On a short circuit this part is pulled onto a magnet yoke and knocks a trip bar to open the breaker. It swings on a 4 mm pin, the datum, outside a bracket 33.4 mm wide. The yoke's two poles, 30 mm across outside, slope from 10 mm below the pin, 4 mm behind it, to 13.5 mm below, 20 mm behind; the part must meet them flat after 12°. At rest it is pushed up against the underside of lips 6.5 mm below the pin, from 4 to 9 mm behind it. A spring, 8.9 mm outside with 0.7 mm wire, pushes up 14 mm behind the pin with 9 N. The trip bar's flag faces it 19 mm behind the pin, from 7 to 24 mm above, and is 47 mm wide. It must gather speed before it strikes. 60,000 a year are needed.

It has to be magnetic, hinge on two sides and strike evenly, so I fold one channel from 2.5 mm mild steel: a plate across the poles and two ears.

- **Plate:** it reaches from 7 to 23.5 mm behind the pin, over the poles' rear end and 2 mm under the lips. Level at rest, it lies flat on the sloping poles after 12°.
- **Ears:** 36.8 mm apart inside, so the 1.5 mm bend radius clears the bracket. The pin holes are 4.2 mm.
- **Fingers:** each ear rises 18 mm above the pin and stops 1.6 mm short of the flag. That gap takes about 6° to close, half the swing, so the armature arrives as a hammer and still has travel to push the bar.
- **Spring seat:** a 6.5 mm peg, half-sheared 1.2 mm down, sits in the spring's 7.5 mm bore.

The die makes every feature, and zinc plating follows.

The part in build123d (millimetres):

```python
"""Armature. About its pin. The fingers on its ears strike the trip bar's flag."""

from math import radians, tan
from build123d import *

SEAM = 68
DRAFT = 1
TRIP_AT = (-62, SEAM)
SMALL_HOLE = 4.2
PLAY = 0.2
SHEAR_D = 6.5
SHEAR_H = 1.2
RIVETS_U = (-57, -45)
YOKE_T = 3
YOKE_IN = 12
ARMATURE_AT = (-43, 44)
ARMATURE_H = 35
ARMATURE_END = -66.5
ARMATURE_T = 2.5
ARMATURE_R = 1.5
FREE_RUN = 1.6
BRACKET_T, BRACKET_IN = 1.5, YOKE_IN + YOKE_T + PLAY
ARMATURE_IN = BRACKET_IN + BRACKET_T + ARMATURE_R + PLAY
ORIGIN = (0, 0)
CUT, KEEP = Mode.SUBTRACT, Mode.INTERSECT


def post(d, start, end, mode=Mode.ADD, draft=DRAFT):
    """A round boss or hole, d across at height start."""
    plane, high = Plane((0, 0, start), z_dir=(0, 0, end - start)), abs(end - start)
    solid = Solid.make_cone(d / 2, d / 2 - high * tan(radians(draft)), high, plane) if draft else Solid.make_cylinder(d / 2, high, plane)
    return BasePartObject(solid, mode=mode)


def outline(*corners):
    """A polygon; a corner's third number is its radius."""
    with BuildSketch(mode=Mode.PRIVATE) as sketch:
        Polygon(*[c[:2] for c in corners], align=None)
        for x, y, radius in (c for c in corners if len(c) == 3):
            fillet(sketch.vertices().sort_by_distance((x, y, 0))[0], radius)
    face = sketch.face()
    return add(face if face.normal_at().Z > 0 else -face)


def holes(d, *places):
    with Locations(*places):
        Circle(d / 2, mode=CUT)


def fold(web, inside, t, r):
    """Leaves of a solid profile only a channel of sheet, its web's outer face on the plane web."""
    with BuildSketch(Plane(web.origin, web.y_dir, web.x_dir), mode=Mode.PRIVATE) as section:
        RectangleRounded(2 * (inside + t), 200, r + t, align=(Align.CENTER, Align.MIN))
        with Locations((0, t)):
            RectangleRounded(2 * inside, 200, r, align=(Align.CENTER, Align.MIN), mode=CUT)
    extrude(section.sketch, 100, both=True, mode=KEEP)


def half_shear(t):
    """A peg pushed down out of sheet that lies on z = 0."""
    post(SHEAR_D, 0, -SHEAR_H, draft=0)
    post(SHEAR_D, t, t - SHEAR_H, CUT, 0)


ARMATURE_WEB = Plane((0, ARMATURE_H - ARMATURE_AT[1], 0), (1, 0, 0), (0, 1, 0))
PLATE = ARMATURE_WEB.origin.Y

rear, finger = ARMATURE_END - ARMATURE_AT[0], TRIP_AT[0] + FREE_RUN - ARMATURE_AT[0]
with BuildPart() as armature:
    with BuildSketch():
        outline((rear, PLATE), (-7, PLATE), (-7, -4.6), (4.6, -4.6, 4), (4.6, 3.5, 4), (-8, 8, 4), (finger + 4.5, 18, 2), (finger, 18, 2), (finger, 3, 2), (rear, -2, 1))
        holes(SMALL_HOLE, ORIGIN)
    extrude(amount=ARMATURE_IN + ARMATURE_T, both=True)
    fold(ARMATURE_WEB, ARMATURE_IN, ARMATURE_T, ARMATURE_R)
    with Locations(ARMATURE_WEB), Locations((RIVETS_U[0] - ARMATURE_AT[0], 0)):  # peg for the spring
        half_shear(ARMATURE_T)

result = armature.part
```
